- Last gear of a steering servo; it turns the car's horn and the position sensor. 200,000 a year.
- Heights from the servo's underside, in mm; radial sizes from the output axis.
- Driven by an 11-tooth pinion: module 0.55, 20 degrees, shift 0.4, tip 7.63, centres 9.15, z 20.4 to 24.05. This gear turns 1.91 times slower. Above z 24.05 a 12.0 wheel on the pinion's axis overlaps it.
- Lower support: fixed boss 4.94 across, top z 22.6. Upper: bore 6.0, z 27.4 to 28.9, in a roof lowered over the gear.
- Sensor shaft: 3.0 across, two flats 2.0 apart, z 22.4 to 26.1.
- Horn: 25-tooth spline, 5.9 across, z 28.9 to 32.9, and a 2.3 thread-forming screw.
- Stops under the roof, 3.4 to 7 from the axis toward each side wall, z 24.05 to 27.4, their faces 1.0 past the axis on the pinion's side, must halt it at ±90 degrees.
- Side walls 13.1 apart.
- 0.22 N m at stall, greased, -10 to 50 °C.

Stall puts 0.22 N m / 5.43 mm base radius = 40 N on one tooth. Acetal carries that on a wide face, slides well when greased, and lets wheel, journal, spline and stop be moulded in one piece.

The ratio gives 21 teeth. The tip circle is 12.7, which leaves 0.2 to each wall, and the face is 3.85, reaching 0.5 below the pinion.

The wheel is bored 5.0 for the fixed boss. The journal is 5.94: free in its bore, and just larger than the spline, so the roof can pass over.

A lug 2 wide reaches 5 from the axis and meets the stops. Its top is 0.15 under the roof, so it also limits the gear's lift.

Inside, a flatted socket is 0.04 tight on the sensor's shaft, so no play comes between output and signal. The horn screw's hole is 1.8 across and 5.5 deep, and ends 1.0 above that socket.

CAD program (build123d, mm):

```python
"""Output gear. Its underside is at z = 0 here, which is 19.9 above the servo's underside."""

import math
from build123d import *

draft_deg = 0.6
lean = math.tan(math.radians(draft_deg))
roof_z = 28.5
crown_z = 28.9
roof_wall = 1.1
blend_r = 0.3
ceiling_z = roof_z - roof_wall
deck_z = 17.6
lead_in = 0.3
output_centres = 9.15
stage_4 = (0.55, output_centres, 0.012, (11, 0.4, 7.63), (21, 0.24, 12.7))
pressure_deg = 20
first_face = 0.8
second_face = 1.2
output_mesh = 3.35
thrust_gap, roof_gap = 0.05, 0.15  # end float under each gear, and between the gears and the roof's thrust faces
wheel_gap = 0.3  # between wheels that overlap: more than their end float can close
first_z = deck_z + 0.2
second_z = first_z + first_face + wheel_gap
third_z = second_z + second_face + wheel_gap
output_top_z = third_z + output_mesh
output_face = output_mesh + 0.5  # the wheel reaches below its pinion
output_z = output_top_z - output_face
spline_d, spline_root_d, spline_teeth, spline_top_z = 5.9, 5.4, 25, 32.9  # 25T servo spline
bearing_d, hub_bore_d, journal_play = 6.0, 5.0, 0.06  # the output's bores in the roof and in its wheel
journal_d = bearing_d - journal_play
horn_hole_d, horn_hole_deep, horn_recess_d, horn_recess_deep = 1.8, 5.5, 3.1, 0.3  # for a 2.3 thread-forming horn screw
stub_top_z = 22.6  # the deck's boss on which the wheel runs
lug_wide = 2.0
lug_reach = 5.0
flats_press, flats_lead = 0.04, 0.8  # the socket on the potentiometer's flats
pot_shaft_d, pot_flats, pot_shaft_top_z = 3.0, 2.0, 26.1
UP = (Align.CENTER, Align.CENTER, Align.MIN)


def level(z):
    return Plane.XY.offset(z)


def drafted(plan, z0, z1, angle=draft_deg):
    """A plan that stands at z0 and narrows toward z1."""
    way = Vector(0, 0, math.copysign(1, z1 - z0))
    with BuildPart() as body:
        for face in plan.faces():
            prism = Solid.extrude(level(z0) * face, way * abs(z1 - z0))
            add(prism.draft([f for f in prism.faces() if abs(f.normal_at().Z) < 0.5], Plane(origin=(0, 0, z0), z_dir=way), angle))
    return body.part


def turned(outline, x=0.0, y=0.0):
    """An outline (r, z) revolved about an upright axis; a third number rounds that corner."""
    with BuildPart() as body:
        with BuildSketch(Plane.XZ) as half:
            Polygon(*[corner[:2] for corner in outline], align=None)
            for r, z, radius in (corner for corner in outline if len(corner) == 3):
                fillet(half.vertices().sort_by_distance((r, z))[0], radius)
        revolve(axis=Axis.Z)
    return body.part.moved(Location((x, y, 0)))


def gear_plan(stage, gear, mate, heading):
    """Involute teeth with fully rounded roots; one tooth points along heading."""
    (module, centres, thinning, *_), (teeth, shift, tip_d) = stage, gear
    pressure, pitch_r, step = math.radians(pressure_deg), module * teeth / 2, 360 / teeth
    base_r, tip_r, root_r = pitch_r * math.cos(pressure), tip_d / 2, centres - mate[2] / 2 - module / 4
    thick = module * (math.pi / 2 + 2 * shift * math.tan(pressure)) - thinning

    def half_angle(r):
        roll = math.acos(min(base_r / r, 1))
        return math.degrees(thick / 2 / pitch_r + math.tan(pressure) - pressure - math.tan(roll) + roll)

    def unrolled(r):
        return math.sqrt(max(r * r - base_r * base_r, 0))

    def point(r, angle):
        return Vector(r, 0).rotate(Axis.Z, angle)

    round_r = 0.4 * module
    for _ in range(12):  # the round that touches both flanks and the root circle
        round_r = base_r * math.radians(step / 2 - half_angle(root_r + round_r))
    start_r = math.hypot(base_r, max(unrolled(root_r + round_r) - round_r, 0))
    parts = 2 if teeth < 17 else 1  # arcs to a flank
    radii = [math.hypot(base_r, unrolled(start_r) + (unrolled(tip_r) - unrolled(start_r)) * (k / 2 / parts) ** 0.7) for k in range(2 * parts + 1)]
    with BuildSketch() as plan:
        with BuildLine():
            for at in (heading + k * step for k in range(teeth)):
                for side in (-1, 1):
                    for k in range(parts):
                        ThreePointArc(*[point(r, at + side * half_angle(r)) for r in radii[2 * k:2 * k + 3]])
                ThreePointArc(*[point(tip_r, at + side * half_angle(tip_r)) for side in (-1, 0, 1)])
                ThreePointArc(point(start_r, at + half_angle(start_r)), point(root_r, at + step / 2), point(start_r, at + step - half_angle(start_r)))
        make_face()
    return plan.sketch


def wheel_plan(stage, toward):
    """A gap faces the pinion."""
    *_, pinion, wheel = stage
    return gear_plan(stage, wheel, pinion, toward + 180 / wheel[0])


wheel = wheel_plan(stage_4, 0)
journal_top, top, seat = crown_z - output_z, spline_top_z - output_z, stub_top_z + thrust_gap - output_z
tip_r, root_r, step = spline_d / 2, spline_root_d / 2, 360 / spline_teeth
bore_r, lug_high = hub_bore_d / 2, ceiling_z - roof_gap - output_top_z
shaft = turned([(0, output_face), (journal_d / 2 + lug_high * lean, output_face), (journal_d / 2, output_face + lug_high), (journal_d / 2, journal_top), (0, journal_top)])
crown = turned([(tip_r + 0.2, top - 0.5), (tip_r + 0.2, top), (tip_r - 0.3, top)])
bore = turned([(0, 0), (bore_r + 0.15, 0), (bore_r, lead_in), (bore_r, seat), (0, seat)])
socket_top, grip = pot_shaft_top_z + lead_in - output_z, (pot_flats - flats_press) / 2
socket_half = [(grip + 0.2, seat), (grip, seat + flats_lead), (grip, socket_top)]
with BuildPart() as socket:
    with Locations((0, 0, seat)):
        Cone(pot_shaft_d / 2 + 0.1, pot_shaft_d / 2 + 0.06, socket_top - seat, align=UP)
    with BuildSketch(Plane.YZ):
        Polygon(*socket_half, *[(-y, z) for y, z in socket_half[::-1]], align=None)
    extrude(amount=pot_shaft_d, both=True, mode=Mode.INTERSECT)
horn_hole = turned([(0, top), (0, top - horn_hole_deep), (horn_hole_d / 2 - 0.06, top - horn_hole_deep, blend_r), (horn_hole_d / 2, top - horn_recess_deep),
                    (horn_recess_d / 2 - 0.05, top - horn_recess_deep), (horn_recess_d / 2, top)])
with BuildPart() as gear:
    # Wheel, bored for the deck's boss
    extrude(wheel, output_face)
    add(bore, mode=Mode.SUBTRACT)
    # Journal and spline
    add(shaft)
    with BuildSketch(mode=Mode.PRIVATE) as spline:
        Polygon(*[Vector(r, 0).rotate(Axis.Z, (k + part) * step) for k in range(spline_teeth)
                  for r, part in ((root_r, -0.38), (tip_r, -0.15), (tip_r, 0.15), (root_r, 0.38))], align=None)
    add(drafted(spline.sketch, journal_top, top))
    add([crown, horn_hole], mode=Mode.SUBTRACT)
    # Stop lug, which is also the thrust face under the roof, and the socket that grips the potentiometer's flats
    with BuildSketch(level(output_face)):
        Rectangle(lug_reach, lug_wide, align=(Align.MAX, Align.CENTER))
    extrude(amount=lug_high, taper=draft_deg)
    add(socket.part, mode=Mode.SUBTRACT)

result = gear.part
```
